Please design the piece that fastens a soft silicone leg to a rigid printed foot; 40 a year, in warm culture medium.

Datum: the leg's rear face, with heights from its lower end, which stands on the foot's deck. The leg is a strip 4 mm wide and 0.5 thick, with 0.6 mm holes at heights 0.95 and 3.4. In front of it is the foot's wall, 0.8 thick and 4.6 high, with a slot 1.1 by 1.4 at the lower hole and a 1.1 mm hole at the upper. Past the lower one lies a soft block on the deck. A rib of the deck, 0.4 mm high, is let into the block's front and keeps it from sliding out, but only while the block is held down; for that it has a 0.6 mm hole, 0.9 deep. Past the upper one a plug-in part lies flat on the wall, so nothing may come through there.

The deck reaches 1.7 mm behind the leg. Above height 4.6 the leg must bend freely. Drawing the plug-in part can pull on the joint with 2 N.

Silicone hardly takes adhesive, so the leg is trapped instead: a plate behind it, with two pegs that pass through and are bonded in the foot.

The plate is 4 mm wide, 0.7 thick and 4.6 high, level with the top of the foot's wall, so the leg starts to bend at the same height on both faces. Its top rear edge is chamfered. It stands on the deck beside the leg's end.

The pegs are 0.8 mm, tight in the leg and free in the foot, where adhesive fills the gap. The lower one is 2.1 mm long and runs 0.8 into the soft block to hold it down behind the rib. The upper, at 1.2 mm, ends 0.1 short of the wall's far face. About 3.5 mm² of peg is bonded, so 2 N makes 0.6 MPa.

Resin printing suits pegs this small. On its back, the plate prints with them upright. Parylene C seals all but the bonded faces.

The part in build123d (millimetres):

```python
"""Backing plate. Holds the strip's end against the foot. Origin: in the face that lies on the strip, level with the deck's underside.
The packer is the soft block, and the anchor is the plug-in part."""

from build123d import *

LEG_W = 4  # strips, anchors, packers and feet
WALL = 0.8  # of the feet
LIP = 0.6  # of the foot, over the anchor
MOUTH = 0.1  # chamfer on pegs and their holes
ANCHOR_H = 2.2
PACKER_GAP = 1.8
PACKER_H = 1.9  # free height: squeezed 5% under the anchor
LOWER_Z = WALL + PACKER_GAP + ANCHOR_H / 2
FOOT_TOP = LOWER_Z + ANCHOR_H / 2 + LIP
STRIP_T = 0.5
STRIP_END = WALL  # the strip and its backing plate butt on the deck: that shoulder sets the leg's length and squares the sole
PLATE_T = 0.7
PLATE_H = FOOT_TOP - STRIP_END
PLATE_EDGE = 0.3  # chamfer along its top
PEG_D = 0.8
PEG_PROUD = 0.8  # the lower peg, inside the seat: it holds the packer down behind the rib
PEG_PLAY = 0.1  # room past each peg's end
PEGS = [(0, WALL + PACKER_H / 2), (0, LOWER_Z + 0.5)]
PEG_LENGTHS = [STRIP_T + WALL + PEG_PROUD, STRIP_T + WALL - PEG_PLAY]
FROM_FRONT_EDGE = (Align.CENTER, Align.MIN, Align.MIN)

with BuildPart() as plate:
    with Locations((0, 0, STRIP_END)):
        Box(LEG_W, PLATE_T, PLATE_H, align=FROM_FRONT_EDGE)
    chamfer(plate.edges().filter_by(Axis.X).group_by(Axis.Z)[-1].sort_by(Axis.Y)[-1], PLATE_EDGE)
    for peg, length in zip(PEGS, PEG_LENGTHS):
        with BuildSketch(Plane.XZ):
            with Locations(peg):
                Circle(PEG_D / 2)
        extrude(amount=length)
    chamfer(plate.edges().filter_by(GeomType.CIRCLE).sort_by(Axis.Y)[:len(PEGS)], MOUTH)

result = plate.part
```
